Users must see at once which post on a solvent waste cap is the earth point. The post is a plain black cylinder, 6.35 mm in diameter, rising 29.2 mm above the cap. Its lowest 14 mm is kept free for fingers, and its top edge is bevelled by 0.3 mm. Provide the marking for the rest, readable from all sides. A clear sleeve is shrunk over it afterwards at about 110 °C, which then protects it from splashes and holds it. We make 3,000 caps a year.

A printed, self-adhesive PET film wrapped round the post can be read from every side if its mark repeats. The earth symbol, 4 mm wide, is printed four times in black on yellow, 5 mm from centre to centre, so that a whole one is always in view. PET stands the 110 °C of the shrinking, and 0.1 mm is thin enough to roll to a 3.2 mm radius. The adhesive only has to hold until the sleeve is on.

The strip is cut on an etched flexible die, which holds its length to about 0.1 mm. A steel-rule die can be 0.25 mm out, and on a slightly thin post that would close the gap. It covers 355° of the post, about 20 mm of length, and leaves a gap of 0.3 mm. An overlap would make a ridge under the sleeve. The height is 12.5 mm, which leaves 2.7 mm of the 15.2 mm above the finger zone for the sleeve to reach past both edges and for the bevel.

The part in FreeCAD (millimetres):

```python
"""Earth label, as wrapped on the post. z = 0 is its lower edge, 15.5 mm above the cap; the post's axis is Z."""

import FreeCAD as App
import Part
from FreeCAD import Vector

UNF_D = 6.35
STEM_D = UNF_D
LABEL_H = 12.5
LABEL_T = 0.1
LABEL_WRAP = 355

r_in = STEM_D / 2
r_out = r_in + LABEL_T

profile = Part.Face(Part.makePolygon([
    Vector(r_in, 0, 0),
    Vector(r_out, 0, 0),
    Vector(r_out, 0, LABEL_H),
    Vector(r_in, 0, LABEL_H),
    Vector(r_in, 0, 0),
]))
label = profile.revolve(Vector(0, 0, 0), Vector(0, 0, 1), LABEL_WRAP)

result = label
Part.show(result)
```
